The plastic front of a benchtop centrifuge hangs in two keyholes and could be knocked up out of them. This part holds its lower edge down, and also stiffens the front edge of the 2 mm steel floor, which has no flange there. It must let the front come off with only the machine's underside in reach. Measured from mid-width, the front seam and the floor's upper face, the floor has 5.5 mm holes at x 0 and ±130, 16 mm back, and the front has bosses for 4.2 mm tapping screws at x ±150, 18 mm up. The body's side flanges leave 343 mm between them. It sees hand knocks and room air; 2,000 a year.

The two sets of screws are at right angles, and the floor's edge wants a rib, so a plain angle does both jobs. I cut it by laser from 1.5 mm galvanised sheet and bend it once, with 26 mm legs.

It is 320 mm long, which takes in the outer screws with 10 mm to spare and clears the side flanges by 11.5 mm at each end. The upright has 4.5 mm holes for the tapping screws, so the bracket is fixed to the plastic front first. The two then go on together.

The lower leg has holes for three M4 clinch nuts. The sheet alone would hold only two turns of thread, and loose nuts couldn't be reached once the front is on. Three screws from below then fix or free the whole front.

The part in CadQuery (millimetres):

```python
"""Fascia bracket. Holds the fascia down in its keyholes, and stiffens the floor's front edge"""

import cadquery as cq

DECK = 268
FOOT_H = 10
HEIGHT = DECK - FOOT_H
SKIN = 1.5
CHASSIS = 2
FLANGE = 26
CLEAR = {2: 2.4, 3: 3.4, 4: 4.5, 5: 5.5, 6: 6.6}
CLINCH = {4: (5.4, 7.9, 2), 5: (6.4, 8.7, 2), 6: (8.7, 11, 4)}  # hole, body, height
FASCIA_SCREWS, BRACKET_SCREWS = [(x, -238) for x in (-150, 150)], [(x, 16) for x in (-130, 0, 130)]  # its bracket is screwed from below

bend = 2 * SKIN  # outside radius; the inside radius is SKIN

bracket = (
    cq.Workplane("YZ")
    .moveTo(0, FLANGE)
    .lineTo(0, bend)
    .tangentArcPoint((bend, 0), relative=False)
    .lineTo(FLANGE, 0)
    .lineTo(FLANGE, SKIN)
    .lineTo(bend, SKIN)
    .tangentArcPoint((SKIN, bend), relative=False)
    .lineTo(SKIN, FLANGE)
    .close()
    .extrude(FASCIA_SCREWS[1][0] + 10, both=True)
)
bracket = (
    bracket.copyWorkplane(cq.Workplane("XY"))
    .pushPoints(BRACKET_SCREWS)
    .circle(CLINCH[4][0] / 2)
    .cutBlind(SKIN)
)
bracket = (
    bracket.copyWorkplane(cq.Workplane("XZ"))
    .pushPoints([(x, z + HEIGHT - CHASSIS) for x, z in FASCIA_SCREWS])
    .circle(CLEAR[4] / 2)
    .cutBlind(-SKIN)
)

result = bracket
```
